When the robot drives into its dock, two sprung pins press on two contacts on its nose and charge it with 10 A. Design that contact; we need 400 a year. The dock's pins are 6 mm thick, 66 mm apart and 140 mm above the floor. The robot may arrive 6 mm off in any direction, and the pin must still land fully on a flat. The contact sits on the robot's skirt, an HDPE wall 5 mm thick, curved outside to a radius of 270 mm. Below it a foam bumper ends 115 mm above the floor. Behind the wall there is room for 25 mm. The lead ends in a crimped lug, 0.8 mm thick, with an M6 eye. HDPE creeps under pressure, so the electrical joint must not depend on it. Disinfectant fog settles on the face.

A 6 mm pin that may land 6 mm off to any side needs a flat of 6 + 2 × 6 = 18 mm. The head is 24 mm across with a 2 mm bevel, which leaves 20. The bevel also lets a pin that arrives askew slide on. The head stands 6 mm proud of the skirt, and its lower edge is 13 mm above the bumper.

I turn it in one piece from C360 brass, which conducts well and cuts quickly; a head riveted to a stem would add a joint in the current's path. Nickel plating of 5 microns keeps the fog from tarnishing the face.

The stem is threaded M6 and 20 mm long. It passes the 5 mm wall, then takes a nut of 5.2 mm that holds the contact, the 0.8 mm lug, and a lock nut of 7 mm: 18 in all. The lug is thus clamped between two nuts, metal on metal, and stays tight when the plastic creeps. At 10 A the thread's core of about 18 mm² carries 0.6 A/mm².

CAD program (CadQuery, mm):

```python
"""Charge contact."""

import cadquery as cq

CONTACT_D = 24
CONTACT_H = 6
CONTACT_STEM = 20

r, stem = CONTACT_D / 2, 3

result = (
    cq.Workplane("XY")
    .circle(r)
    .extrude(CONTACT_H)
    .faces(">Z")
    .edges()
    .chamfer(2)
    .union(
        cq.Workplane("XY")
        .circle(stem)
        .extrude(-CONTACT_STEM)
        .faces("<Z")
        .edges()
        .chamfer(0.6)
    )
)
```
